Two rails are laid by hand, so their spacing varies by a few millimetres. On one side the carriage's swivel bearings must float across the track. This part carries such a bearing in the frame.
- Bed in the aluminium frame: 34 mm long across the track, 28 mm wide, 10 mm deep, with 5 mm corners. A plate screwed on closes its mouth.
- Float: 2 mm each way, and next to none along the track.
- Bearing ring: 22 mm outside, 7 mm wide, put in from the mouth and held tight.
- A stem and ball pass through the middle and need a 19 mm opening.
- Load: up to 750 N pushes the ring toward the bed's floor.
- Dust and oil mist. 20 a year.

The slider is 30 mm long in a 34 mm bed, which gives the 2 mm of float each way. At 27.95 mm wide it has 0.05 mm of play along the track. Its thickness of 9.85 mm leaves 0.15 mm under the closing plate, so the screws can't pinch it.

The ring is pressed into a 21.98 mm bore, 7 mm deep with a lead-in, from the mouth's side. The load then pushes it against a lip 2.85 mm thick round the 19 mm opening, and never out of its seat. On that lip, 750 N over 97 mm² is under 8 MPa.

The walls beside the bearing are only 3 mm, which is what the bed leaves. Phosphor bronze slides on the aluminium frame where aluminium on aluminium would gall. It is milled in two set-ups.

CAD program (CadQuery, mm):

```python
"""Pivot slider."""

import cadquery as cq

PIVOT_W = 7
PIVOT_HOLE = 19
SLIDER_L = 30
SLIDER_W = 28
SLIDER_T = 10
SLIDER_BORE = 21.98
SLIDER_PLAY = 0.15  # between the retainer and the floor of its bed

# the left rail guides the carriage; on the right these take up what the gauge strays by
slider = (
    cq.Workplane("XY")
    .box(SLIDER_L, SLIDER_W - 0.05, SLIDER_T - SLIDER_PLAY, centered=(True, True, False))
    .edges("|Z")
    .fillet(5)
    .faces("<Z")
    .workplane(origin=(0, 0, 0))
    .cboreHole(PIVOT_HOLE, SLIDER_BORE, PIVOT_W)
)

# Bores with a lead-in.
slider = slider.faces("<Z").edges(cq.selectors.RadiusNthSelector(-1)).chamfer(0.5)

result = slider
```
